Design the fixed-length core of a mast that couples a trailer to a small tracked mover. Heights are from its foot. It stands on a bronze disc and must turn freely in a greased 44 mm bush that reaches up to 40.5 mm, inside a socket whose rim is at 41 mm. Four studs with 5.5 mm ends, rounded to a 2 mm radius, point inward at 31 mm, their tips at 20 mm radius, and must keep it from lifting out. A sliding tube, 48.3 mm outside and 41.1 mm inside, sits over its upper part; in its lowest place the tube's end rests at 60 mm, and an M10 bolt crosses both at 231 mm. The trailer loads the tube with 2,950 N down and 2,300 N sideways at up to 329 mm. It lives outdoors, with 1,200 needed a year.

Bending decides this piece, so it is solid: one S355 bar, turned, cross-drilled and zinc-plated.

The journal is 43.85 mm across, which leaves room for the bush to close a little when pressed in. At 31 mm a groove with a 4 mm radius goes down to 39.5 mm. The studs overlap its edge by about 1.9 mm and clear the root by 0.25 mm and the flanks by 0.1 mm, so the post turns but stays in. This is also the weakest section: 2,300 N × 298 mm over 6,050 mm³ is 113 MPa, about a third of yield, and the round root keeps the notch mild.

From 48 to 60 mm a 48.3 mm collar gives the tube's end its seat. It stays 7 mm above the socket's rim, so the weight goes through the foot. A neck of 4 mm radius eases the step beneath it. Above, a 40 mm stem slides in the tube and ends at 243 mm, with a 10.5 mm hole for the bolt. Standing on the collar, the 0.8 mm radius at the stem's root would reach 41.6 mm across, 0.5 mm more than the tube's bore, and the tube's inner edge would ride on it. So the root is sunk into the collar's face, in a groove 2 mm wide and 1 mm deep. The tube has 0.55 mm of room all round the stem, so its inner edge stays over the groove even when it leans to one side, and its end sits flat on the 2.15 mm of collar outside the groove.

The part in CadQuery (millimetres):

```python
"""Post. Names ending in _Z are heights above the ground, 171 mm below the foot; the finished solid has its foot at z = 0."""

import cadquery as cq

CLEAR = {3: 3.4, 4: 4.5, 5: 5.5, 6: 6.6, 8: 9, 10: 10.5}  # clearance holes
CHANNEL_Z = 161
PLATE_T = 8
SOCKET_Z = CHANNEL_Z + PLATE_T
KNOB_Z = 202
THRUST_T = 2
POST_Z = SOCKET_Z + THRUST_T
JOURNAL_D, GROOVE_D, COVE_R, STEM_R = 43.85, 39.5, 4, 0.8  # the journal allows for the bush closing as it is pressed in; groove and neck are round at the root
NECK_D, COLLAR_Z, COLLAR_H, POST_D, POST_TOP_Z = 40, 219, 12, 40, 414
ROOT_W, ROOT_DEEP = 2, 1  # the stem's root is sunk into the collar, clear of the tube's inner edge
TUBE_D = 48.3
TUBE_Z = COLLAR_Z + COLLAR_H
BOLT_Z = 402

journal, collar, stem = JOURNAL_D / 2, TUBE_D / 2, POST_D / 2
corners = [(0, POST_Z), (journal - 1, POST_Z), (journal, POST_Z + 1), (journal, COLLAR_Z), (collar, COLLAR_Z), (collar, TUBE_Z),
           (stem + ROOT_W, TUBE_Z), (stem + ROOT_W, TUBE_Z - ROOT_DEEP), (stem, TUBE_Z - ROOT_DEEP),
           (stem, POST_TOP_Z - 1), (stem - 1, POST_TOP_Z), (0, POST_TOP_Z)]
root = cq.selectors.BoxSelector((stem - 0.5, TUBE_Z - ROOT_DEEP - 0.5, -1),
                                (stem + ROOT_W + 0.5, TUBE_Z - ROOT_DEEP + 0.5, 1))
half = (
    cq.Sketch()
    .polygon(corners + corners[:1])
    .vertices(root).fillet(STEM_R)  # both corners of the sunk root
    .reset()
    .push([(GROOVE_D / 2 + 2 * COVE_R, KNOB_Z), (NECK_D / 2 + 2 * COVE_R, COLLAR_Z - COVE_R)])
    .slot(2 * COVE_R, 2 * COVE_R, mode="s")
    .reset()
)
post = (
    cq.Workplane("XZ", origin=(0, 0, -POST_Z))
    .placeSketch(half)
    .revolve(360, (0, 0, 0), (0, 1, 0))
)
bolt = (
    cq.Workplane("XZ", origin=(0, 0, BOLT_Z - POST_Z))
    .circle(CLEAR[10] / 2)
    .extrude(TUBE_D, both=True)
)

result = post.cut(bolt)
```
